- A pool cleaner's lid has a flush, U-shaped lifting grip, hinged at both ends of the U and latched at the other side. When the latch is released, two of these parts, one under each arm, must raise the grip enough for fingertips.
- Datum: the hinge axis; distances run along the arm.
- The arm is hollow underneath: a channel about 13 mm wide that starts 6 mm from the hinge.
- With the grip latched, the channel's roof lies 6.0 mm above the lid's trough.
- The grip's far edge is about 120 mm from the hinge and should rise by at least 5 mm.
- It stays compressed nearly all its life, in pool water and sun-warmed air, and must not hold water.
- 60,000 a year.

A small lift near the hinge becomes a large one at the grip, so a soft block is enough and no metal spring is needed. Closed-cell EPDM foam doesn't soak up water. It comes with an adhesive back, is die-cut from sheet and is stuck in the lid's trough.

The block is 9 mm high in a 6.0 mm gap, so the latched grip squeezes it by 3 mm, a third. A lighter squeeze would limit the set that foam takes over the years, but would leave too little recovery.

With its middle 21 mm from the hinge, 3 mm of recovery raises the far edge by 3 x 120/21, about 17 mm. That is the lift when new. Foam that is held squeezed for years in warm air can lose half of its recovery or more. In a block 7.5 mm high, squeezed by 1.5 mm, half leaves 0.75 mm, or 4.3 mm at the edge: 0.7 mm short of the 5 mm. The block of 9 mm can lose 70% of its recovery and still raise the edge by 0.9 x 120/21, about 5.1 mm.

It is 9 mm wide, which leaves about 2 mm on each side in the channel for the foam to bulge. The length of 20 mm gives it area to push with. Its corners have a 2 mm radius, so they don't start to peel.

The part in OpenSCAD (millimetres):

```openscad
// Bail pad. Squeezed by 3 under the latched grip, it lifts the grip clear of the lid when the latch is released.
// z = 0 is its glued face; its middle, x = y = 0, lies 21 from the hinge axis, and y runs along the arm, away from the hinge

$fn = 96;

BAIL_PAD = [9, 20, 9];  // the height leaves enough lift when the foam has aged
radius = 2;

module rect(width, depth, radius) {
    offset(r = radius)
        square([width - 2 * radius, depth - 2 * radius], center = true);
}

thickness = BAIL_PAD[2];

linear_extrude(height = thickness)
    rect(BAIL_PAD[0], BAIL_PAD[1], radius);
```
